- Watertight housing of a 4 W floodlight on a tank crawler, 10 m deep; 12 a year.
- Datum: the tilt axis where it crosses the beam; z along the beam.
- A U bracket holds it between cheeks 49 apart, with an M4 screw through each on the tilt axis. The bracket's floor is 37 from the axis, and two screw heads stand 1.7 high on it.
- Inside: an LED disc 26 across and 1.6 thick, with a reflector 14 high on it and a notch of 7.2 radius in its edge for the leads. The LED needs cooling.
- Window 38.5 across and 4 thick, sealed behind by a rubber ring of 30 bore and 2 mm cord.
- A screwed ring, M40 × 1 and 8 long, clamps the window; its head is 47 across and 3 high.
- Cable gland M10, thread 8 long, 15 across flats. The cable must leave backward and downward, clear of the bracket.

Aluminium carries the LED's heat to the water, so the LED sits on a solid floor with 16 mm of metal behind it. The body is turned from 6061 and black anodised; flats and port are milled.

The room is 27 mm across and 17.2 mm deep, enough for LED and reflector. The window rests on a hard seat in front of it. The O-ring lies in a groove of that seat, 1.5 mm deep, so its squeeze is 25% however hard the ring is tightened. The M40 × 1 thread runs in from the front.

Outside, the back is rounded to 26 mm radius and the front tapers to 47 mm. The front corner stays 32 mm from the axis and the screwed ring's head 34 mm, so the lamp's front can tilt past the bracket's floor and its screw heads, which come up to 35.3 mm from the axis. Flats 49 mm apart fit the cheeks, with blind M4 threads. The gland's port slants 60° from the rear axis on its own flat and breaks into the room at the LED's notch.

CAD program (CadQuery, mm):

```python
"""Flood body."""

import math
import cadquery as cq

LEFT, RIGHT = -1, 1  # the sign of x, along the tilt axis
SIDES = (LEFT, RIGHT)
COARSE = {4: 0.7, 10: 1.5}
CORD_DEPTH = 1.5
CORD_WIDTH = 2.7
PORT = 10
GLASS_T = 4
BEZEL_GAP = 0.2  # under a bezel's head, as it clamps its window on the seat
FLOOD_R, FLOOD_BACK, FLOOD_FRONT, FLOOD_NOSE, FLOOD_FLAT = 26, -23, 22, 47, 24.5
FLOOD_THREAD, FLOOD_PITCH, FLOOD_ROOM, FLOOD_FLOOR, FLOOD_BEZEL_L = 40, 1, 27, -7, 8
FLOOD_SEAT = FLOOD_FRONT + BEZEL_GAP - FLOOD_BEZEL_L - GLASS_T
FLOOD_PORT_ANGLE, FLOOD_PORT_SEAT = 60, 24
FLOOD_RING = 30


def turned(rows):
    """A solid turned about z from its (diameter, z) rows."""
    points = [(d / 2, z) for d, z in rows]
    return cq.Workplane("XZ").polyline(points).close().revolve(360, (0, 0, 0), (0, 1, 0))


def tapped(at, along, m, depth):
    """The cutter of a blind tapped hole from at, along a direction, with its drill point."""
    pitch = COARSE[m]
    d = round(m - pitch, 1)
    drilled = depth + 1.6 * pitch
    cutter = turned([(0, 0), (m, 0), (m, depth), (d, depth), (d, drilled), (0, drilled + 0.3 * d)])
    return cq.Workplane(obj=cutter.val().moved(cq.Plane(at, normal=along).location))


FLOOD_BACK_D = 2 * math.sqrt(FLOOD_R**2 - FLOOD_BACK**2)
FLOOD_THREAD_END, FLOOD_MINOR = FLOOD_SEAT + 1.7, FLOOD_THREAD - FLOOD_PITCH
FLOOD_PORT_WAY = (0, math.sin(math.radians(FLOOD_PORT_ANGLE)), -math.cos(math.radians(FLOOD_PORT_ANGLE)))
FLOOD_PORT_AT = tuple(FLOOD_PORT_SEAT * v for v in FLOOD_PORT_WAY)

half_angle = math.asin(FLOOD_BACK / FLOOD_R) / 2
body = (
    cq.Workplane("XZ")
    .moveTo(0, FLOOD_BACK)
    .lineTo(FLOOD_BACK_D / 2, FLOOD_BACK)
    .threePointArc((FLOOD_R * math.cos(half_angle), FLOOD_R * math.sin(half_angle)), (FLOOD_R, 0))
    .lineTo(FLOOD_NOSE / 2, FLOOD_FRONT)
    .lineTo(0, FLOOD_FRONT)
    .close()
    .revolve(360, (0, 0, 0), (0, 1, 0))
)

room = [
    (0, FLOOD_FLOOR),
    (FLOOD_ROOM, FLOOD_FLOOR),
    (FLOOD_ROOM, FLOOD_SEAT),
    (FLOOD_MINOR, FLOOD_SEAT),
    (FLOOD_MINOR, FLOOD_THREAD_END),
    (FLOOD_THREAD, FLOOD_THREAD_END),
    (FLOOD_THREAD, FLOOD_FRONT),
    (0, FLOOD_FRONT),
]
body = body.cut(turned(room))

groove = (
    cq.Workplane("XY", origin=(0, 0, FLOOD_SEAT - CORD_DEPTH))
    .circle(FLOOD_RING / 2 + CORD_WIDTH)
    .circle(FLOOD_RING / 2)
    .extrude(CORD_DEPTH)
)
body = body.cut(groove)

body = body.intersect(cq.Workplane("XY").box(2 * FLOOD_FLAT, 3 * FLOOD_R, 3 * FLOOD_R))  # flats for the bracket

# the penetrator's seat
port_seat = (
    cq.Workplane(cq.Plane(FLOOD_PORT_AT, normal=FLOOD_PORT_WAY))
    .rect(2 * FLOOD_R, 2 * FLOOD_R)
    .extrude(FLOOD_R)
)
body = body.cut(port_seat)

body = body.cut(tapped(FLOOD_PORT_AT, tuple(-v for v in FLOOD_PORT_WAY), PORT, 10.3))
for s in SIDES:
    body = body.cut(tapped((s * FLOOD_FLAT, 0, 0), (-s, 0, 0), 4, 7.2))

result = body
```
